This is the strip that repeats along a lamp's scissor arm, twelve to a lamp and so 48,000 a year. Three 10 mm eyelets go through it, 100 mm apart. Round each one a 20 mm nylon washer bears on one face, and on some strips a 16 mm coil spring on the other. Crossing strips pass 2 mm away on the washer side.

When the arm is shut, the next parallel strip lies 23.6 mm away, centre to centre, and the two mustn't overlap. At full reach each strip carries up to 2.5 N m in its own plane at the middle eyelet, and hands will push the arm sideways. It lives in an oily workshop. Our largest press is 63 tonnes, and the tumbler takes parts up to about 200 mm.

At 48,000 a year this is the part that earns a progressive die. I use 1.5 mm S355 strip, 23 mm wide, which leaves 0.6 mm between neighbours when the arm is shut.

In its plane the strip is strong enough: across the 10.2 mm middle hole the section modulus is 121 mm³, and 2.5 N m gives 21 MPa. Sideways it would be whippy, so each bay gets a rib 1 mm high and 9 mm wide on top, which roughly doubles the stiffness. The ribs are 68 mm long and begin 16 mm from the hole centres, so washers and springs sit on flat metal. Both ribs rise from the same face, and that face is turned away from the crossing strips.

Outline and holes together need about 350 kN to cut, within the press. At 223 mm long the strip won't go in the tumbler, so its edges are brushed before painting. The round ends leave 6.4 mm of metal beyond the end holes.

The part in CadQuery (millimetres):

```python
"""Long link."""

import cadquery as cq

PITCH = 100
LINK_W, LINK_T = 23, 1.5
EYE_HOLE = 10.2
RIB_W, RIB_H = 9, 1  # the width is that of its top
RIB_CLEAR = 16  # from a hole's centre to the rib's foot


def span(ends):
    """Middle and length between two ends."""
    return sum(ends) / 2, ends[1] - ends[0]


LONG_LINK = [(k * PITCH, EYE_HOLE) for k in range(3)], [(k * PITCH + RIB_CLEAR, (k + 1) * PITCH - RIB_CLEAR) for k in range(2)]


def make_link(holes, ribs):
    length = holes[-1][0]
    outline = cq.Workplane("XY").moveTo(length / 2, 0).slot2D(length + LINK_W, LINK_W)
    for x, d in holes:
        outline = outline.moveTo(x, 0).circle(d / 2)
    link = outline.extrude(LINK_T)
    for middle, length in map(span, ribs):
        rib = (
            cq.Workplane("XY")
            .moveTo(middle, 0)
            .slot2D(length, RIB_W + 2 * RIB_H)
            .extrude(RIB_H, taper=45)
        )
        link = link.union(rib.translate((0, 0, LINK_T))).cut(rib)
    return link


result = make_link(*LONG_LINK)
```
